An air cylinder rocks between two identical uprights on a flat steel base plate. Please design the upright; we use 12,000 a year.

Heights are from the plate's top face, and sideways distances from the cylinder's centreline. The rocking axis is 56 mm up. On each side a journal, 11.9 mm in diameter, runs from a flange at 26.5 mm out to a screw head at 37 mm, and the flange needs about half a millimetre of side play. The plate is 70 mm wide and ends 14 mm behind the rocking axis. The upright is fixed to it for good, and both journals must line up afterwards.

The cylinder pushes back with 724 N at most, shared by the two.

The flange and the base plate's edge settle the thickness. An 8 mm plate standing from 27 to 35 mm off the centreline leaves 0.5 mm to the flange, and its outer face is flush with the base plate's edge.

The shape is flat, so it is cut by laser from S235, which welds to the base plate without trouble and needs no tool. It is 26 mm wide and 67 high, which keeps it 1 mm inside the plate's rear edge and leaves 5 mm of metal over the 12 mm hole. The top corners are rounded to R8.

Half of 724 N at 56 mm makes 20 N m at the foot. On 8 x 26 mm that is 22 MPa.

Welding would pull two finished holes out of line. The laser therefore cuts the hole 1 mm small. Once both uprights are welded, their holes are core-drilled in line to 11.8 mm and reamed to 12 mm in the same setting, since a reamer should take only 0.2 to 0.3 mm. They are then painted with the holes plugged: the journal has 0.1 mm of play, which a coat 0.05 mm thick would fill.

The part in build123d (millimetres):

```python
"""Post, drawn lying flat: x runs along the base plate from under the rocking axis, y is the height over the plate's top face, z the thickness."""

import math
from types import SimpleNamespace as Sizes
from build123d import *

SLIM = Sizes(square=40, length=18, corner=2, spigot=6, boss_d=25, boss=4, collar_d=28, collar=1.5, pitch=31, port_y=0, chamber=18,
             tie=5, tie_pitch=0.8, tie_d=4.5, tie_hole=5.5, tie_in=9, tie_thread=10, cushion=False)
SHORT_PISTON = 16
PIVOT_BUSH = Sizes(hole=12, d=11.9, bore=8.4, flange_d=14, flange=3, length=5)  # the post takes only the hole from these
RIVET_6 = Sizes(d=6, head_d=9.5, head=1.5, tail_d=9, tail=1.5, dimple_d=3.6, bush=8)
RIVET_5 = Sizes(d=5, head_d=8, head=1.3, tail_d=7.5, tail=1.3, dimple_d=3, bush=7)
A = Sizes(name="A", holds=3800, cap=SLIM, barrel=93, piston=SHORT_PISTON, trunnion=(0, 62), plugs=1, stand=(-92.5, -46.5, 86, 134.5, 32, -16.5),
          axis=36, pivot=55, crank=22, link=39, rod_eye=(7, 28), shut=-1.5, open=96, t=3, rivet=RIVET_6, pin=RIVET_5, pin_l=20,
          pivot_l=25, plate=(-14, 121), plate_w=70, plate_t=6, post_w=26, post_t=8, post_top=11, post_r=8,
          bolts=(76, 113), bolt_y=20.5, bolt=8, bolt_l=40, foot=(66, 121), foot_w=56, foot_t=5.5,
          rib_w=16, lug_end=15, rib_top=17, lug_r=8.5, pad_end=86, guide=(126, 157), guide_d=22.5, guide_end_d=20, draft=1.5,
          plunger_d=15, plunger_l=85, tongue=(-7, 9), tap=10, tap_l=25, press_l=30, bolt_out=13, fork=11,
          crank_t=6, crank_r=8, eye_r=6.5, link_w=15.5, link_out=7, link_flat=4.5)


def polar(start, length, angle):
    return start[0] + length * math.cos(math.radians(angle)), start[1] + length * math.sin(math.radians(angle))


def heading(a, b):
    return math.degrees(math.atan2(b[1] - a[1], b[0] - a[0]))


def push_pull_pose(crank):
    """Pins of clamp A with its crank at that angle over the plunger's axis."""
    pivot = (A.pivot, A.axis)
    crank_pin = polar(pivot, A.crank, crank)
    eye = polar(pivot, math.hypot(*A.crank_eye), crank + heading((0, 0), A.crank_eye))
    plunger_pin = (crank_pin[0] + math.sqrt(A.link**2 - (crank_pin[1] - A.axis) ** 2), A.axis)
    return Sizes(lever=crank, pivot=pivot, crank_pin=crank_pin, eye=eye, plunger_pin=plunger_pin, link=heading(crank_pin, plunger_pin),
                 reach=math.dist(A.trunnion, eye), tilt=heading(A.trunnion, eye))


A.crank_eye = (A.crank + A.rod_eye[0], A.rod_eye[1])
A.closed, A.opened = push_pull_pose(A.shut), push_pull_pose(A.open)
A.pose = A.closed
A.pad = A.closed.crank_pin[1] - A.crank_r - A.plate_t  # the crank lands here, just past centre


def outline(corners):
    """A closed outline through corners (x, y), or (x, y, radius) where they are rounded."""
    with BuildSketch(mode=Mode.PRIVATE) as sketch:
        turn = sum(a[0] * b[1] - a[1] * b[0] for a, b in zip(corners, [*corners[1:], corners[0]]))
        Polygon(*[c[:2] for c in (corners if turn > 0 else corners[::-1])], align=None)
        for x, y, *radius in corners:
            if radius:
                fillet(sketch.vertices().sort_by_distance((x, y, 0))[0], radius[0])
    return sketch.sketch


def post_corners():
    x, top = A.post_w / 2, A.trunnion[1] - A.plate_t + A.post_top
    return [(-x, 0), (x, 0), (x, top, A.post_r), (-x, top, A.post_r)]


with BuildPart() as post:
    with BuildSketch():
        add(outline(post_corners()))
        with Locations((0, A.trunnion[1] - A.plate_t)):
            Circle(PIVOT_BUSH.hole / 2, mode=Mode.SUBTRACT)
    extrude(amount=A.post_t)

result = post.part
```
